A manipulator's forearm comes down from overhead to the tool through this sloping member. Take the knee as datum, where its centre line meets that of a level member, 100 mm square outside. The lower end meets an 8 mm joint plate whose middle lies 630 mm further out and 712 lower. The plate is tilted 20.75 degrees from level, halving the angle to a vertical tube below it. Three air hoses pass through the inside. The hanging weight bends the upper end with 1.5 kN m. In an end-stop blow, the load far below adds about 4 kN m about the level member's axis. Both ends are welded, in a dry hall. The yearly number is 60.

The slope is atan(712 / 630) = 48.5 degrees, so the blow's 4 kN m splits into 3.0 of bending and 2.7 of twist. A closed tube carries both and leaves the inside free for the hoses.

Matching the upper member's 100 mm square lets the two mitres meet edge to edge, with a plain weld all round and no gusset. With a 3 mm wall the section modulus is about 35,000 mm³. That gives 43 MPa from weight and 86 from the blow, with 48 MPa of shear from the twist. In S355 this leaves ample margin for the welds.

The piece is sawn to 946.5 mm on its centre line. The upper end is cut at 24.25 degrees, half the knee's angle, and the lower at 20.75, to lie flat on the joint plate. It needs no holes.

The model, in FreeCAD:

```python
"""Forearm brace."""

import math
import FreeCAD as App
import Part
from FreeCAD import Vector


def cos(a):
    return math.cos(math.radians(a))


def tan(a):
    return math.tan(math.radians(a))


def box_tube(w, h, wall):
    return {"w": w, "h": h, "wall": wall, "r": 1.5 * wall}


def length_of(section, length, start=0, end=0):
    """Stock along z from 0, with the mitres at its two ends."""
    return {"section": section, "length": length, "start": start, "end": end}


FOREARM = 100
FOREARM_REACH = 1535
FOREARM_KNEE = 905
FOREARM_SLOPE = 48.5
JOINT_T = 8
KNEE_MITRE, WRIST_MITRE = FOREARM_SLOPE / 2, (90 - FOREARM_SLOPE) / 2
JOINT_HALF = JOINT_T / 2 / cos(WRIST_MITRE)
FOREARM_BRACE = length_of(box_tube(FOREARM, FOREARM, 3), (FOREARM_REACH - FOREARM_KNEE) / cos(FOREARM_SLOPE) - JOINT_HALF, KNEE_MITRE, -WRIST_MITRE)


def rounded_bar(w, h, r, z, length):
    bar = Part.makeBox(w, h, length, Vector(-w / 2, -h / 2, z))
    return bar.makeFillet(r, [e for e in bar.Edges if e.BoundBox.ZLength > length / 2])


def sawn(section, length, start, end):
    w, h, wall, r = (section[k] for k in ("w", "h", "wall", "r"))
    spare = w
    stock = length + 2 * spare
    outer = rounded_bar(w, h, r, -spare, stock)
    inner = rounded_bar(w - 2 * wall, h - 2 * wall, r - wall, -spare, stock)
    tube = outer.cut(inner)

    # side view of the piece between its two mitres, wider than the tube
    outline = Part.makePolygon([
        Vector(-w, -h, -w * tan(start)),
        Vector(w, -h, w * tan(start)),
        Vector(w, -h, length + w * tan(end)),
        Vector(-w, -h, length - w * tan(end)),
        Vector(-w, -h, -w * tan(start)),
    ])
    between = Part.Face(outline).extrude(Vector(0, 2 * h, 0))
    return tube.common(between)


result = sawn(**FOREARM_BRACE)
Part.show(result)
```
